We need a holder for the charging contacts at the back of a robot vacuum cleaner, two per robot, 100,000 a year. Measure from the robot's upright axis and from the contact's centre height.

The rear shell is a curved wall, 174.6 mm in radius outside and 171.4 inside. It has a recess about 37 wide and 27.3 high, down to radius 173.2, with a hole of about 33 × 23 through its middle. Your part fills this and should look flush.

The contact is a metal channel 27 wide, 20 high and 0.38 thick. Its inside bends are 1.2 in radius. Its face stands at radius 176 and its top and bottom legs reach 9 mm inward, where wires are soldered on. The dock's springs press on the face. With the wheels at full push that's at most 24 N per contact. Indoors, sometimes damp.

The contact must be backed against 24 N, and its legs must get through to the wiring. ABS, injection moulded, matches the shell and glues to it.

The front is a 36 × 27 mm plate, 1.4 thick, curved to radius 174.7 so that it lies nearly flush. Its back sits at 173.3, which leaves 0.1 for glue. A 31 × 22.6 block behind it drops through the shell's hole and guides the contact's legs.

A raised bed, 26.6 × 16.2, reaches radius 175.62, exactly the back of the contact's face. It is 16.2 high so that it stays on the flat between the bends. The bed is cored from behind to a skin of about 1.8, which avoids a sink mark. Spread over the 23.4 × 13 core, 24 N is a pressure of only 0.08 MPa. What counts is bending. Across the 13 mm, with all 24 N along the skin's middle, the moment is 24 × 13 / 4 = 78 N mm and the stress about 6 MPa. The slots for the legs cut the bed free above and below, so it also hangs by its ends, as a beam across the shell's 33 mm hole: with 24 N at its middle, the moment is 24 × 33 / 4 = 198 N mm. The skin and the two walls beside the core have a section modulus of about 22 mm³, so the stress is about 9 MPa, where ABS yields at about 40.

Two slots, 27.3 × 1.8, let the legs through.

The part in build123d (millimetres):

```python
"""Bezel. The origin is on the floor, on the robot's upright axis (z); the contact's centre is at z = 55.5, and the part faces -y."""

import math
from build123d import *

DRAFT = 0.7
LEAST_DRAFT = 0.55
GLUE = 0.1
BODY_R = 175
TOP_Z = 80
WINDOW_H = 27
WINDOW_Z = 55.5
REBATE_R = 173.2
INLAY_R = REBATE_R + GLUE
BEZEL_W = 36
CONTACT_W = 27
CONTACT_H = 20
CONTACT_T = 0.38
CONTACT_R = 176
SUB, CUT_TO = Mode.SUBTRACT, Mode.INTERSECT
SIDES = (1, -1)


def polar(r, angle, x=0, y=0):
    return x + r * math.cos(math.radians(angle)), y + r * math.sin(math.radians(angle))


def outline(points, r=0):
    """A polygon with corners of radius r."""
    points = list(points)
    if sum(a[0] * b[1] - b[0] * a[1] for a, b in zip(points, points[1:] + points[:1])) < 0:
        points.reverse()
    face = Face(Wire.make_polygon([(*p, 0) for p in points]))
    return face.fillet_2d(r, face.vertices()) if r else face


def rect(x0, x1, y0, y1, r=0):
    return outline(((x0, y0), (x1, y0), (x1, y1), (x0, y1)), r)


def oblong(w, h, x=0, y=0, r=0):
    return rect(x - w / 2, x + w / 2, y - h / 2, y + h / 2, r)


def prisms(sketch, z0, z1, draft=0, on=Plane.XY):
    """The sketch raised from z0 to z1 of a plane. It has its size at z0 and narrows by the draft."""
    solids = []
    for face in [f for s in (sketch if isinstance(sketch, (list, tuple)) else [sketch]) for f in s.faces()]:
        solid = Solid.extrude(face.moved(Location((0, 0, z0))), (0, 0, z1 - z0))
        if draft:
            flanks = [f for f in solid.faces() if abs(f.normal_at().Z) < 0.01]
            solid = solid.draft(flanks, Plane((0, 0, z0), z_dir=(0, 0, z1 - z0)), draft)
        solids.append(solid.moved(on.location))
    return solids


def pad(sketch, z0, z1, draft=None, on=Plane.XY, mode=Mode.ADD):
    """Extrudes a sketch; walls over 3 high get the usual draft."""
    add(prisms(sketch, z0, z1, (DRAFT if abs(z1 - z0) > 3 else 0) if draft is None else draft, on), mode=mode)


def pocket(sketch, z0, z1, draft=None, on=Plane.XY):
    pad(sketch, z0, z1, draft, on, SUB)


def spun(profile, x=0, y=0, angles=(0, 360)):
    """A profile of (radius, z) points revolved about an upright axis."""
    solid = Solid.revolve(Plane.XZ * outline(profile), angles[1] - angles[0], Axis.Z)
    return solid.moved(Location((x, y, 0), (0, 0, angles[0])))


def facing(angle, y=0):
    """An upright plane whose z runs outward at that angle, and whose y is the height."""
    return Plane((0, y, 0), x_dir=(*polar(1, angle + 90), 0), z_dir=(*polar(1, angle), 0))


def wall_inlay(w):
    """A plate that lies flush in a rebate at the rear of the side wall."""
    pad(oblong(w, WINDOW_H, 0, WINDOW_Z, 3.5), 165, 180, 0, facing(-90))
    add(spun([(INLAY_R, 0), (BODY_R - 0.3, 0), (BODY_R - 0.3, TOP_Z), (INLAY_R, TOP_Z)], angles=(-135, -45)), mode=CUT_TO)


with BuildPart() as bezel:
    wall_inlay(BEZEL_W)
    pad(oblong(CONTACT_W + 4, CONTACT_H + 2.6, 0, WINDOW_Z, 2), INLAY_R + 0.2, REBATE_R - 2.8, 0, facing(-90))
    # a bed that backs the contact against the dock's springs, and slots for the contact's legs
    pad(oblong(CONTACT_W - 0.4, CONTACT_H - 3.8, 0, WINDOW_Z), INLAY_R + 0.2, CONTACT_R - CONTACT_T, 0, facing(-90))
    pocket(oblong(CONTACT_W - 3.6, CONTACT_H - 7, 0, WINDOW_Z), 170, INLAY_R + 0.5, LEAST_DRAFT, facing(-90))
    pocket([oblong(CONTACT_W + 0.3, 1.8, 0, WINDOW_Z + s * (CONTACT_H / 2 - 0.8)) for s in SIDES], BODY_R, 170, LEAST_DRAFT, facing(-90))

result = bezel.part
```
